A pocket quadcopter has rotors with two hinged blades each. This blade is for the rotors that turn clockwise seen from above. Datum: the hinge pin's axis, with heights from the hub's plate, in mm.

- Pin 1.5 diameter, 4.2 from the rotor axis, between the plate and a cap 2.8 above it. The plate is 6.0 wide and the cap 6.4, their ends rounded about the pin.
- A boss of radius 2.0 stands on the rotor axis.
- The blade must swing freely, fold back by hand and fling itself out when the rotor spins.
- Lift 0.13 N a blade at 12,200 rpm.
- Room: 40 from the rotor axis; the arm's pod lies 4.2 below the plate.
- It strikes grass, furniture and fingers, and must bend and recover.
- 800,000 a year.

Because it will hit things, the blade is polypropylene, which flexes and springs back where a stiffer plastic would snap. It is injection moulded, and its section, measured upright, is about 0.65 mm at the leading edge, 0.9 in the middle and 0.75 at the trailing edge, thick enough to fill.

It reaches 32.5 mm from the pin, for a rotor 73.4 mm across. In plan it is widest, about 8 mm, 11 mm out. There the pitch is 29°, falling to about 20° at the tip, where the air arrives faster.

The eye is 3.9 mm across, which just clears the boss. Its hole is 1.7 mm and its height 2.5 mm, so it has 0.2 mm of play on the pin and 0.3 mm between plate and cap. At full speed a blade of about 0.2 g pulls roughly 6 N on the eye's 5.5 mm², about 1 MPa. The eye's flat top runs out on the blade.

CAD program (build123d, mm):

```python
"""Blade CW. The pin's axis is at x = y = 0, and the top of the hub's plate at z = 10.3."""

import functools
import math
from build123d import *

ADD, CUT, KEEP = Mode.ADD, Mode.SUBTRACT, Mode.INTERSECT
DRAFT = 0.6  # degrees, for posts that are given no other angle; this blade has none
HUB_PLATE_TOP = 10.3
CAP_Z = 13.1
PIN_D = 1.5
EYE_D = 3.9
EYE_PLAY, EYE_FLOAT = 0.2, 0.3
BLADE_L = 32.5
BLADE_T = (0.6, 0.9, 0.7)  # at the leading edge, the middle and the trailing edge: thick enough to fill
BLADE_PLAN = [(0.6, 1.8, 0), (0.9, -1.65, 0), (11, -6.1, 3), (BLADE_L, -5.4, 1.8), (BLADE_L, 1.95, 0.8), (4, 1.95, 0)]
BLADE_EDGES = (2.4, -6.6)  # y of the two heights in each row
BLADE_ROWS = [(-1, 12.4, 10.3), (5, 12.6, 8.8), (11, 12.8, 7.7), (17, 12.8, 8.2), (23, 12.7, 8.7), (29, 12.5, 9.0), (35, 12.3, 9.1)]  # pitched about 13 degrees at the eye, 29 at x = 11 and 20 at the end
CAMBER = 0.4
EYE_TAIL, EYE_TAIL_Z = [(1.2, 0.9, 0), (3.6, 0.5, 0.4)], 11.95  # the eye's flat top runs out on the blade


def cos(angle):
    return math.cos(math.radians(angle))


def tan(angle):
    return math.tan(math.radians(angle))


def outline(corners, inset=0.0, plane=Plane.XY):
    """A face through corners (x, y, radius), its edges moved inward by inset: one figure, or one for the edge after each corner."""
    n = len(corners)
    points, radii = [Vector(c[0], c[1]) for c in corners], [c[2] if len(c) > 2 else 0 for c in corners]
    insets = inset if isinstance(inset, list) else [inset] * n
    hand = math.copysign(1, sum(points[k - 1].cross(points[k]).Z for k in range(n)))
    ways = [(points[(k + 1) % n] - points[k]).normalized() for k in range(n)]
    inward = [Vector(-w.Y, w.X) * hand for w in ways]
    arcs = []
    for k in range(n):
        a, b, turn = ways[k - 1], ways[k], ways[k - 1].cross(ways[k]).Z * hand
        corner = points[k] + (b * insets[k - 1] - a * insets[k]) / turn
        radius = radii[k] and max(radii[k] - math.copysign(1, turn) * min(insets[k - 1], insets[k]), 0.15)
        half = a.get_angle(b) / 2
        arcs.append((corner - a * radius * tan(half), corner + (b - a).normalized() * radius * (1 / cos(half) - 1), corner + b * radius * tan(half), radius))
    edges = []
    for k, (start, middle, end, radius) in enumerate(arcs):
        edges += [Edge.make_three_point_arc(start, middle, end)] if radius else []
        edges.append(Edge.make_line(end, arcs[(k + 1) % n][0]))
    return plane * Face(Wire(edges))


def whole(half):
    """The corners of a left half and their mirror images."""
    return [*half, *[(c[0], -c[1], *c[2:]) for c in half[::-1] if c[1]]]


def block(corners, z0, z1, mode=ADD, inset=0.0):
    return extrude(outline(corners, inset, Plane.XY.offset(z0)), z1 - z0, dir=(0, 0, 1), mode=mode)


def post(spots, d, root, tip, mode=ADD, draft=DRAFT):
    """Round posts or cored holes, d across at the tip."""
    height, wide = abs(tip - root), d / 2 + abs(tip - root) * tan(draft)
    with Locations(*[(x, y, (root + tip) / 2) for x, y in spots]):
        if draft:
            Cone(*((wide, d / 2) if tip > root else (d / 2, wide)), height, rotation=(0, 0, 13), mode=mode)
        else:
            Cylinder(d / 2, height, rotation=(0, 0, 13), mode=mode)


def hole(spots, d, mouth, floor, lead=0.0):
    """Straight holes, with a lead-in at the mouth."""
    post(spots, d, mouth, floor, CUT, 0)
    if lead:
        post(spots, d - 0.1, mouth, mouth + math.copysign(lead + 0.05, floor - mouth), CUT, 45)


def camber_line(row, lift=0.0):
    """Leading edge, middle and trailing edge of a blade section; lift 1 gives its back and -1 its face."""
    (x, lead, trail), (y0, y1) = row, BLADE_EDGES
    spots = ((y0, lead), ((y0 + y1) / 2, (lead + trail) / 2 + CAMBER), (y1, trail))
    return [Vector(x, y, z + lift * thick / 2) for (y, z), thick in zip(spots, BLADE_T)]


@functools.cache
def make_blade_ccw():
    """Hinged at the origin, the leading edge toward +y."""
    lines = [(camber_line(row, 1), camber_line(row, -1)) for row in BLADE_ROWS]
    sections = [Face(Wire([Edge.make_three_point_arc(*a), Edge.make_line(a[2], b[2]), Edge.make_three_point_arc(*b[::-1]), Edge.make_line(b[0], a[0])])) for a, b in lines]
    with BuildPart() as blade:
        loft(sections)
        block(BLADE_PLAN, 0, 20, KEEP)
        post([(0, 0)], EYE_D, HUB_PLATE_TOP + EYE_FLOAT / 2, CAP_Z - EYE_FLOAT / 2, draft=0)
        block(whole(EYE_TAIL), EYE_TAIL_Z, CAP_Z - EYE_FLOAT / 2)
        hole([(0, 0)], PIN_D + EYE_PLAY, CAP_Z - EYE_FLOAT / 2, HUB_PLATE_TOP, 0.15)
    return blade.part


result = mirror(make_blade_ccw(), Plane.XZ)
```
